Needed: the joint between an air cylinder's piston rod and the crank pin that it drives, on a small swing-arm robot.

- Piston rod: M12 × 1.25 thread, whose end lies 20 mm from the pin's centre and whose shoulder lies at 49 mm. A 6 mm lock nut goes between.
- The fitter trims the arm's angle on this thread.
- Pin: carries two 6201 ball bearings side by side, 12 × 32 × 10 mm each. They must sit without play and come out for replacement.
- Force: 630 N pushing, 550 N pulling, reversing several times a minute.
- Room along the pin: a plate is 8 mm from one side of the bearings.
- Oily shop air; 300 a year.

The bearings must be tight yet removable, so I split the eye and pinch it, which avoids a press fit. It is milled from C45, 20 mm thick to match the two bearings, with a 32 mm bore and a 6 mm ring round it.

The slit, 1.6 mm wide, is opposite the rod. The push then bears on solid metal; the smaller pull bears on the split side, which an M4 screw holds shut. The screw crosses 20.5 mm from the centre, just outside the bore, with its head sunk in the lug.

The neck is 18 mm wide and widens to 22 mm at its end, where the lock nut seats. Its thread runs from 33 mm through to the bore, so the rod can be screwed in or out by 1.25 mm a turn to trim the arm. Fillets of 4.5 mm join neck and lugs to the ring.

The part in CadQuery (millimetres):

```python
"""Rod eye. Z points up the piston rod. The pinch screw closes the eye on two 6201 bearings."""

import cadquery as cq

EDGE = 0.5  # chamfer on edges and lead-in of seats
PITCH = {3: 0.5, 4: 0.7, 5: 0.8, 6: 1.0, 8: 1.25, 10: 1.5, 12: 1.25, 14: 1.5, 16: 1.0}  # M12, M14 and M16 are fine threads
CLEAR = {3: 3.4, 4: 4.5, 5: 5.5, 6: 6.6, 8: 8.5, 10: 11}
EYE_R, EYE_T, EYE_BORE, EYE_NECK_W, EYE_NECK, EYE_LUG_W, EYE_LUG, EYE_FILLET = 22, 20, 32, 18, 33, 36, 26, 4.5
EYE_COLLAR_W, EYE_COLLAR_Z = 22, 25  # its underside slopes at 45 degrees for the cutter
EYE_SLIT, EYE_SCREW, EYE_SCREW_SEAT, EYE_SCREW_SINK, EYE_THREAD = 1.6, -20.5, 13, 7.5, 13.5

neck = [(EYE_NECK_W / 2, 0), (EYE_NECK_W / 2, EYE_COLLAR_Z), (EYE_COLLAR_W / 2, EYE_COLLAR_Z + (EYE_COLLAR_W - EYE_NECK_W) / 2), (EYE_COLLAR_W / 2, EYE_NECK)]

# Outline, with fillets where the neck meets the eye and the collar, and where the lug meets the eye
eye = (
    cq.Workplane("XZ")
    .circle(EYE_R)
    .extrude(EYE_T / 2, both=True)
    .union(
        cq.Workplane("XZ")
        .polyline(neck + [(-x, z) for x, z in neck[::-1]])
        .close()
        .extrude(EYE_T / 2, both=True)
    )
    .union(
        cq.Workplane("XZ")
        .center(0, -EYE_LUG / 2)
        .rect(EYE_LUG_W, EYE_LUG)
        .extrude(EYE_T / 2, both=True)
    )
    .edges("|Y")
    .edges(cq.selectors.BoxSelector((-EYE_R + 1, -1, -EYE_LUG + 1), (EYE_R - 1, 1, EYE_COLLAR_Z + 1)))
    .fillet(EYE_FILLET)
)

# An H7 bore with its lead-in at both ends
eye = (
    eye.copyWorkplane(cq.Workplane("XZ", origin=(0, -EYE_T / 2, 0)))
    .hole(EYE_BORE, EYE_T)
    .edges(cq.selectors.RadiusNthSelector(1))
    .chamfer(EDGE)
)

# Piston rod
eye = eye.copyWorkplane(cq.Workplane("XY", origin=(0, 0, EYE_NECK))).hole(12, EYE_NECK)

# Pinch screw: a blind thread, drilled two pitches deeper
screw = cq.Workplane("YZ", origin=(EYE_LUG_W / 2, 0, EYE_SCREW))
eye = (
    eye.copyWorkplane(screw)
    .cboreHole(CLEAR[4], EYE_SCREW_SINK, EYE_LUG_W / 2 - EYE_SCREW_SEAT, EYE_LUG_W / 2)
    .copyWorkplane(screw)
    .hole(4, EYE_LUG_W / 2 + EYE_THREAD)
    .copyWorkplane(screw)
    .hole(round(4 - PITCH[4], 1), EYE_LUG_W / 2 + EYE_THREAD + 2 * PITCH[4])
)

# Slit
eye = eye.cut(
    cq.Workplane("XY", origin=(0, 0, -EYE_LUG))
    .box(EYE_SLIT, 2 * EYE_T, EYE_LUG, centered=(True, True, False))
)

result = eye
```
